A motor's cable bundle, 13 mm thick, passes a driven wheel under the vehicle's floor plate. Guard it from the tyre.

Datum: vehicle's middle (x), axle (y), ground (z). The floor plate's underside is at z 154. The bundle runs along y at x 209, z 146, held by clips 12 wide at y ±106. The side wall's inner face is at x 221, and up to z 143 a cover on it comes in to x 217.

The tyre is 150 in diameter. Near the top its outer face comes out to x 195 when the axle rocks, and it rises by 22 into an opening in the floor, x 138 to 204 and y ±62. For a change, the wheel is lowered until its top is at z 122 and leaves sideways, with the guard in place.

M5 threads are in the floor at x 188, y ±88. The load is only the bundle's weight and thrown grit. 200 a year.

Between the tyre at 195 and the bundle's side at 202.5 there are 7.5 mm. A thin steel wall fits there: 2 mm of DC01, from x 199 to 201, which stays 4 mm from the tyre.

The section is a Z. The wall hangs 17 mm down inside and turns outward into a 15 mm bottom, which lies just under the bundle. Its underside is at z 135, 13 above the lowered wheel, so the duct stays on when the wheel comes off.

The fixing flange points towards the wheel, where the tyre rises into the floor. So it exists only as two tabs, 18 mm long, at the ends of the 194 mm duct and beyond the opening. Small reliefs part them from the wall, which keeps its full height in between.

It is laser-cut, folded and zinc plated against floor water.

The part in OpenSCAD (millimetres):

```openscad
// Lead duct. A wall and a bottom between the far gearmotor's leads and the tyre, on two tabs; the origin is on the wall's inner face, under the floor.

$fn = 96;
eps = 0.01;

COVER_T = 2;
CLEAR_5 = 5.5;
DUCT_X = 201;  // inside; its wall stays 4 from the tyre when the axle rocks
DUCT_L = 194;
DUCT_W = 15;
DUCT_H = 17;
DUCT_TAB = 18;
DUCT_SCREWS = [for (s = [-1, 1]) [DUCT_X - 13, s * (DUCT_L - DUCT_TAB) / 2]];

tab = DUCT_X - DUCT_SCREWS[0][0] + 8;
relief = COVER_T;

function arc(centre, r, from, to, steps = $fn / 4) =
    [for (i = [0 : steps]) let (a = from + (to - from) * i / steps)
        centre + r * [cos(a), sin(a)]];

// The section of a bent sheet with thickness t and inner radius r.
module bent_section(t, r) {
    low = [r, r - DUCT_H];
    high = [-t - r, -t - r];
    polygon(concat(
        [[DUCT_W, -DUCT_H]],
        arc(low, r, 270, 180),
        arc(high, r + t, 0, 90),
        [[-tab, 0], [-tab, -t]],
        arc(high, r, 90, 0),
        arc(low, r + t, 180, 270),
        [[DUCT_W, -DUCT_H - t]]
    ));
}

module duct() {
    wall_l = DUCT_L - 2 * (DUCT_TAB + relief);
    gap_l = DUCT_L - 2 * DUCT_TAB;
    gap_h = 2 * COVER_T + 1;

    difference() {
        rotate([90, 0, 0])
            linear_extrude(DUCT_L, center = true)
                bent_section(COVER_T, COVER_T);

        // between the tabs
        translate([-tab - eps, -gap_l / 2, -gap_h])
            cube([2 * tab, gap_l, gap_h + eps]);

        for (p = DUCT_SCREWS)
            translate([p[0] - DUCT_X, p[1], -COVER_T - eps])
                cylinder(d = CLEAR_5, h = COVER_T + 2 * eps);
    }

    // the wall, straight up to the floor
    translate([-COVER_T, -wall_l / 2, -DUCT_H / 2])
        cube([COVER_T, wall_l, DUCT_H / 2]);
}

duct();
```
